Two 3 mm rubber blades, 51 mm high from the floor, lie against the long faces of a plastic core, and this part clamps them there and joins them to the suction hose of a scrubber. From the hose's axis (right, forward, in mm) the core's rear face follows the corners (0, -52), (58, -18), (186, 1) and (307, 32), rounded by 48, 70 and 480. Its front face follows (0, 18), (191, 18) and (299, 37), the middle corner rounded by 480. Both are mirrored to the left. The blades run to the last of these corners. The core stops short of them: it is 550 mm long and spans 25.6 to 51 mm above the floor. Eight 4 mm pegs in its faces, 38 mm up, stand out by 2.5 mm into holes in the blades. An arm lies on top at 54 mm, with M4 screws down into the core at (±67, -4), (±97, -1) and (±129, 4). The hose's rubber cuff has a 30.6 mm bore, 14 long. In forward travel the rear blade must trail backward. Reversing into a step puts 242 N on the middle of the rear, 38 mm up. Yearly: 2,000.

A long curved clamp with a hose spigot suits one moulding. Glass-filled nylon gives it the stiffness to press evenly and to take the knock from behind.

It is an upturned trough with 2.6 mm walls and a 3 mm roof. At the top its inside is 0.2 mm tighter than the blade on each face, and draft eases that further down. Putting it on pinches the upper part of the rubber with no clamps or tools. The inside corner has a radius of 1.3 mm, into which the blades' upper edges bed.

Below the core the rear wall flares back by 6 mm and ends 10 mm above the floor, which gives the rear blade room to lay over. The front wall goes straight down.

The trough is 560 mm long and open at both ends, so the blades run on past it. Those end edges lean 3°, for the mould to shut along them. The spigot is 32 mm at its root and 16 high, so the cuff stretches on. The screws pass through 4.5 mm holes.

The part in CadQuery (millimetres):

```python
"""Squeegee carrier. The floor is z = 0, and the hose's axis stands at x = 0, y = -4."""

import math
import cadquery as cq

SIDES = (1, -1)  # right, left
FAR = 900
WALL = 3
ROOT_R = 0.8
SHUT_OFF = math.tan(math.radians(3))  # the lean of an upright edge along which the mould parts


def paired(*points):
    """Each point and its twin on the left side."""
    return [(side * p[0], *p[1:]) for p in points for side in SIDES]


REAR_LINE = ((0, -56, 48), (58, -22, 70), (186, -3, 480), (307, 28))
FRONT_LINE = ((191, 14, 480), (299, 33))
BLADE = 3
BLADE_TOP = 51
CORE_THICK = 25.4
CARRIER_HALF = 280
CARRIER_Z = 10
TRAIL = 6
ARM_Z = BLADE_TOP + WALL
THUMB_SCREWS = paired((67, -8), (97, -5), (129, 0))
HOSE_Y = -4


def across(half):
    """A whole line, left to right, from its right half."""
    return [*((-p[0], *p[1:]) for p in reversed(half) if p[0]), *half]


def corners(points, closed=True):
    """Each corner's place, radius, way in, way out, and turn (left is positive)."""
    at = [cq.Vector(p[0], p[1]) for p in points]
    for k, p in enumerate(points):
        into, out = (at[k] - at[k - 1]).normalized(), (at[(k + 1) % len(at)] - at[k]).normalized()
        if not closed and k in (0, len(at) - 1):
            into = out = into if k else out
        yield at[k], p[2] if len(p) > 2 else 0, into, out, math.atan2(into.cross(out).z, into.dot(out))


def shifted(points, by, closed=True):
    """The parallel line to the right, which is outside an anticlockwise outline."""
    moved = []
    for at, r, into, out, turn in corners(points, closed):
        way = (into + out).normalized()
        p = at + cq.Vector(way.y, -way.x) * (by / math.cos(turn / 2))
        moved.append((p.x, p.y, r and max(r + by * math.copysign(1, turn), 0.2)))
    return moved


def outline(points, z):
    """A level wire of lines and corner radii, from a sharp first corner."""
    wire = cq.Workplane("XY", origin=(0, 0, z)).moveTo(points[0][0], points[0][1])
    for at, r, into, out, turn in list(corners(points))[1:]:
        back = r * abs(math.tan(turn / 2))
        start, end = at - into * back, at + out * back
        wire = wire.lineTo(start.x, start.y)
        if r:
            middle = at + (out - into).normalized() * (r / math.cos(turn / 2) - r)
            wire = wire.threePointArc((middle.x, middle.y), (end.x, end.y))
    return wire.close().val()


def blade_line(half, out, width):
    """A line parallel to one face of the core, so far to the rear of it, cut off at a half width."""
    line = shifted(across(half), out, False)
    (x0, y0, _), (x1, y1, _) = line[-2:]
    y = y0 + (y1 - y0) * (width - x0) / (x1 - x0)
    return [(-width, y), *line[1:-1], (width, y)]


def squeegee_plan(out, width, trail=0):
    return blade_line(REAR_LINE, out + trail, width) + blade_line(FRONT_LINE, -out, width)[::-1]


PEG_Z = 38
SUCTION_BORE = 27
SPIGOT_TOP, CARRIER_R = 70, 1.3  # the blades' upper corners bed into this inside radius


def carrier_body(out, width, top):
    """It pinches the blades on the core, and flares to the rear below it."""
    rows = ((top, 0, 0), (BLADE_TOP - CORE_THICK, 0.3, 0), (CARRIER_Z, 0.55, TRAIL))
    wires = [outline(squeegee_plan(out + draft, width + draft, trail), z) for z, draft, trail in rows]
    return cq.Workplane(obj=cq.Solid.makeLoft(wires, True))


def carrier_span():
    """All that lies between its open ends."""
    foot, head = (CARRIER_HALF + SHUT_OFF * (PEG_Z - z) for z in (0, SPIGOT_TOP))
    return (
        cq.Workplane("XZ")
        .polyline([(-foot, 0), (foot, 0), (head, SPIGOT_TOP), (-head, SPIGOT_TOP)])
        .close()
        .extrude(FAR, both=True)
    )


def spigot_cone(d, end_d, start):
    """A drafted round on the hose's axis, up to the spigot's top."""
    return cq.Solid.makeCone(d / 2, end_d / 2, SPIGOT_TOP - start, cq.Vector(0, HOSE_Y, start))


ceiling = cq.selectors.BoxSelector((-FAR, -FAR, BLADE_TOP - 0.01), (FAR, FAR, BLADE_TOP + 0.01))

carrier = (
    carrier_body(BLADE + 2.4, CARRIER_HALF + 3, ARM_Z)
    .intersect(carrier_span())
    .cut(carrier_body(BLADE - 0.2, CARRIER_HALF + 5, BLADE_TOP))
    # the ceiling's long edges, not those at the open ends
    .edges(ceiling)
    .edges("not |Y")
    .fillet(CARRIER_R)
    # hose spigot
    .union(spigot_cone(32, 31.4, ARM_Z))
    .edges(cq.selectors.NearestToPointSelector((0, HOSE_Y, ARM_Z)))
    .fillet(ROOT_R)
    .cut(spigot_cone(SUCTION_BORE, SUCTION_BORE - 0.6, BLADE_TOP))
)
carrier = carrier.cut(cq.Workplane("XY").pushPoints(THUMB_SCREWS).circle(4.5 / 2).extrude(SPIGOT_TOP))

result = carrier
```
